- Stops a fuse sliding out of its holder in a switch's cover until someone presses a button.
- Datum: the catch's pivot axis, x toward the button, z out of the cover's front.
- Cradles: for a 3 mm pin, 10 mm long overall, either side of a well 5 mm wide with its floor at z -4.
- Window: fitted after the catch. Its two fingers close the cradles' tops at z 1.6 and keep the pin in against the spring.
- Fuse lug: its face lies at x -21.7 on nominal fuses and up to x -19.2 on others. Its head reaches z -2.5 at most. The fuse pushes toward +x.
- Spring: 4 mm coil standing on the well's floor at x 10, 8 mm long when fitted.
- The cover's front surface is at about z 9 over the button.
- The catch may rock 20 degrees.
- 60,000 a year.

One nose can't fit every lug closely when their faces differ by 2.5 mm. So the nose has three steps, at radii of 21.7, 20.4 and 19.1 mm, and the longest one that fits drops behind the lug.

Each step's face is square to a line from the pivot, so the lug's top edge pushes almost through the pivot, at worst 0.9 mm above it. That would lift the nose, but friction at the lug acts about 20 mm out and holds it with any coefficient over 0.05. So the spring only has to keep the nose down. Pressing the button turns the catch 20 degrees. Its lowest corner, 19.1 mm out, then rises to z -2.0, just over the tallest head.

Pawl, pin and button are one moulding in glass-filled PA6: 4 mm thick, with a 3 mm pin 9 mm long. It parts on its middle plane, so the mould is simple. The underside has a flat that lies on the well's floor at rest, and a toe that meets the floor when the button is fully pressed. A small pip centres the spring, and the button stands 3 mm proud of the front.

CAD program (OpenSCAD, mm):

```openscad
// Catch. A pawl, about its pivot, that a button lifts. The longest step of its nose that fits drops behind the fuse's upper lug

$fn = 96;

CATCH_X = 54;
CATCH_Z = 97;
CATCH_THICK = 4;
CATCH_PIN = 3;
CATCH_SPAN = 9;
CATCH_TILT = 20;
CATCH_STEPS = [[21.7, [3, 14]], [20.4, [14, 20]], [19.1, [20, 26]]];  // radius, and degrees under the pivot
WELL_Z = 93;
BUTTON = [60, 65];
BUTTON_TOP = 109;
BUTTON_ROUND = 1.5;
SPRING_X = 64;
SPRING_FITTED = 8;
PIP_D = 2.6;

floor = WELL_Z - CATCH_Z;
seat = WELL_Z + SPRING_FITTED - CATCH_Z;
toe = 5;
toe_z = (floor + toe * sin(CATCH_TILT)) / cos(CATCH_TILT);
nose = [for (step = CATCH_STEPS) for (angle = step[1]) -step[0] * [cos(angle), sin(angle)]];
top = BUTTON_TOP - CATCH_Z;
near = BUTTON[0] - CATCH_X;
far = BUTTON[1] - CATCH_X;

function arc(centre, r, from, to, steps = 24) =
    [for (i = [0 : steps]) let (a = from + (to - from) * i / steps) centre + r * [cos(a), sin(a)]];

module side() {
    polygon(concat(
        nose,
        [[-7, floor], [-3.5, floor], [toe, toe_z], [toe + 1, seat], [far + 1.3, seat], [far + 1.3, seat + 2],
         [far, seat + 3]],
        arc([far - BUTTON_ROUND, top - BUTTON_ROUND], BUTTON_ROUND, 0, 90),
        arc([near + BUTTON_ROUND, top - BUTTON_ROUND], BUTTON_ROUND, 90, 180),
        [[near, seat + 3.3], [0, 3.5]]
    ));
}

module catch() {
    rotate([90, 0, 0]) {
        linear_extrude(height = CATCH_THICK, center = true) side();
        cylinder(d = CATCH_PIN, h = CATCH_SPAN, center = true);
    }
    translate([SPRING_X - CATCH_X, 0, seat])
        cylinder(d = PIP_D, h = 3, center = true);
}

catch();
```
